- Side cheek of a sprung cradle that carries one drive wheel of a service robot. 200 a year.
- Datum: the wheel axis; x forward, z up. The floor is at z −80.
- Drive unit on the axis: four M5 screws on a 66 mm circle, at 45°, clamp the cheek between gearhead and bearing housing. The housing's spigot, 43.7 across and 3.5 long, enters the cheek and must take the gearhead's 3 mm pilot.
- Pivot: shoulder screw with M8 thread at (120, −40), swing 5° each way.
- Cross bar end, 40 × 16, centred at (−56, −32): two M6 screws 12 apart, two 5 mm dowels 30 apart.
- Chassis plate above, z 52 to 56, with a slot 34.9 × 13 centred on x 120. Its ends must stop the swing.
- Tyre load up to 130 N, 70 mm outboard; motor torque up to 9 N m.
- Indoors, wet-mopped floors.

Everything this cheek holds lies in one plane, so it is a flat laser-cut blank in 4 mm S235, zinc plated against mop water. The thickness follows from the drive unit. The housing's spigot needs at least 3.5 mm, and at 4 mm the gearhead's pilot still engages it by 2 mm behind its chamfer.

The swing stop is part of the same blank: a horn 18 wide above the pivot, reaching 6 mm past the top of the chassis plate. At 5° its edge meets the end of the slot. Over the drive the cheek rises to z 36, which leaves about 3 mm under the chassis at full upward swing.

The laser cuts the 44 mm spigot hole and the screw holes. The 5.1 mm dowel holes and the M8 pivot thread set the cradle's alignment, so they are cut in a jig. At 9 N m each M5 screw takes 9 / 0.033 / 4 = 68 N, and clamping carries that easily.

The model, in CadQuery:

```python
"""Drive bracket. A cheek of the cradle, as seen from the side: it carries a drive, and has a horn above its pivot.

Here x is forward and y is up from the floor, so the wheel axis lies at (0, 80).
"""

import math
import cadquery as cq

PLATE_T = 4
CHASSIS_Z = 132
CHASSIS_TOP = CHASSIS_Z + PLATE_T
WHEEL_D = 160
AXLE_Z = WHEEL_D / 2
SPIGOT_D = 44
MOTOR_PCD = 66
SWING_X = 120
SWING_Z = 40
HORN_W, HORN_TOP, CHEEK_WAIST, CHEEK_TOP = 18, CHASSIS_TOP + 6, 84, 116
CROSS_X = 56
CROSS_Z = 48
CROSS_SCREWS = 12
CROSS_DOWELS = 30
CROSS_DOWEL = (5, 12)
CLEAR = {3: 3.4, 4: 4.5, 5: 5.5, 6: 6.6, 8: 9}  # clearance holes to ISO 273


def ring(radius, angles):
    return [(radius * math.cos(math.radians(a)), radius * math.sin(math.radians(a))) for a in angles]


MOTOR_SCREWS = ring(MOTOR_PCD / 2, (45, 135, 225, 315))
CROSS_HOLES, CROSS_PINS = ([(-CROSS_X + way * pitch / 2, CROSS_Z) for way in (-1, 1)] for pitch in (CROSS_SCREWS, CROSS_DOWELS))
CROSS_DOWEL_HOLE = CROSS_DOWEL[0] + 0.1

low, chin, tail, nose = CROSS_Z - 14, SWING_Z - 14, -CROSS_X - 26, SWING_X + 18
horn = [(SWING_X + way * HORN_W / 2, z) for way, z in ((1, CHEEK_WAIST), (1, HORN_TOP), (-1, HORN_TOP), (-1, CHEEK_WAIST))]
cheek = [(tail, low), (-tail, low), (SWING_X - 18, chin), (nose, chin), (nose, CHEEK_WAIST - 12), *horn, (60, CHEEK_WAIST), (28, CHEEK_TOP), (-28, CHEEK_TOP), (tail, CROSS_Z + 16)]

bracket = (
    cq.Workplane("XY")
    .polyline(cheek)
    .close()
    .extrude(PLATE_T)
    .edges("|Z")
    .fillet(4)
    .faces(">Z")
    .workplane(origin=(0, 0, 0))
    .pushPoints([(SWING_X, SWING_Z)])
    .hole(8)
    .pushPoints(CROSS_HOLES)
    .hole(CLEAR[6])
    .pushPoints(CROSS_PINS)
    .hole(CROSS_DOWEL_HOLE)
    .center(0, AXLE_Z)
    .hole(SPIGOT_D)
    .pushPoints(MOTOR_SCREWS)
    .hole(CLEAR[5])
)

result = bracket
```
